Fingers and carton dust must be kept out of a small belt drive on the side of a linear module. The drive sits on a plate 7 mm thick that reaches, from the larger pulley's axis, from -25.9 to 107.3 mm along and from 28.9 mm below to 29.3 mm above. The plate's corners are cut off by 2 mm. M2.5 threads lie 4.5 mm from the plate's back face: in its top edge at -2 and 83 mm, and in its far end 12 mm above and below the axis. Turning parts reach 30 mm out from the back face. The machine's mounting surface is 32 mm below the axis, and the cover must come off while the module is bolted down. It carries no load. Make 1,000 a year.

An open box of folded sheet does this without a tool. I use 5052 aluminium, which folds well, 1.21 mm thick with an equal inside radius. The blank is laser-cut with its four screw holes, and all four sides are folded up. The corners stay open by 0.15 mm and need no weld. Left bare, though, they would let dust in: where two bends meet, each has a hole 2.4 mm square at its foot, and at the rim the plate's cut corners leave gaps of 2 mm. So after folding, sealant fills each hole and runs on up the inside of the corner to the rim, as a flat bead that covers 2 mm of each wall and no more, so that it fits the plate's cut corner. A scraper with its own corner cut off by 2 mm shapes the bead. The sealant is MS polymer, because the foam tape that crosses three of the beads wouldn't stick to silicone.

Outside, the box is 136 by 61 mm. Its lower side ends 30.5 mm below the axis, so it clears the mounting surface by 1.5 mm. It is 32.2 mm deep, which leaves about 1.3 mm over the longest turning part, and its rim stops 0.3 mm short of the plate's back plane.

The box seats on the plate's top and far end, where the screws pull it in; the 0.4 mm of play lies on the other two sides. Left open, that play would be a slit about 190 mm long, which lets dust in too. I close it with a strip of soft foam tape, 0.8 mm thick and 6 mm wide, stuck inside the rim along the lower side and the near end and over the three beads there. The plate's edge presses it to half its thickness, and it stays clear of the turning parts. All four screws can be reached from above or from the end.

The part in CadQuery (millimetres):

```python
"""Case cover, lying on its outer face with the rim up.

The origin is in the middle of that face, 40.5 mm along from the larger pulley's axis and level with it.
x runs along the plate, y points up on the machine, and z points toward the plate.
Only the sheet is modelled: sealant in the four corners and foam tape inside the rim are added after folding.
"""

import math

import cadquery as cq

SIDES = (-1, 1)
UP = (True, True, False)
CLEAR = {2.5: 2.9, 3: 3.4, 4: 4.5, 5: 5.5}
CASE_L, CASE_H, CASE_D, SHEET, BEND_R = 136, 61, 32.5, 1.21, 1.21
RIM_GAP = 0.3
CORNER_GAP = 0.15
COVER_SCREW_X = 42.5
COVER_SCREW_Y = 4.5
COVER_SCREW_Z = 12  # the second pair is in the far end, where a key reaches it with the module bolted down
FOLD = BEND_R + SHEET
COVER_D = CASE_D - RIM_GAP
COVER_END_W = CASE_H - 2 * (SHEET + CORNER_GAP)


def channel_section(plane, width):
    """A sheet with both edges folded up, as far as the ends of its bends."""
    flat = width / 2 - FOLD
    c = math.sqrt(0.5)
    return (
        cq.Workplane(plane)
        .hLineTo(flat)
        .threePointArc((flat + FOLD * c, FOLD - FOLD * c), (flat + FOLD, FOLD))
        .hLineTo(flat + BEND_R)
        .threePointArc((flat + BEND_R * c, FOLD - BEND_R * c), (flat, SHEET))
        .hLineTo(0)
        .mirrorY()
    )


cover = channel_section("YZ", CASE_H).extrude(CASE_L / 2 - FOLD, both=True)
cover = cover.union(channel_section("XZ", CASE_L).extrude(CASE_H / 2 - FOLD, both=True))

for s in SIDES:
    side = cq.Workplane("XY", origin=(0, s * (CASE_H - SHEET) / 2, FOLD)).box(CASE_L, SHEET, COVER_D - FOLD, centered=UP)
    end = cq.Workplane("XY", origin=(s * (CASE_L - SHEET) / 2, 0, FOLD)).box(SHEET, COVER_END_W, COVER_D - FOLD, centered=UP)
    cover = cover.union(side).union(end)

side_holes = (
    cq.Workplane("XZ", origin=(0, CASE_H / 2, CASE_D - COVER_SCREW_Y))
    .pushPoints([(s * COVER_SCREW_X, 0) for s in SIDES])
    .circle(CLEAR[2.5] / 2)
    .extrude(SHEET)
)
end_holes = (
    cq.Workplane("YZ", origin=(CASE_L / 2, 0, CASE_D - COVER_SCREW_Y))
    .pushPoints([(s * COVER_SCREW_Z, 0) for s in SIDES])
    .circle(CLEAR[2.5] / 2)
    .extrude(-SHEET)
)
cover = cover.cut(side_holes).cut(end_holes)

result = cover
```
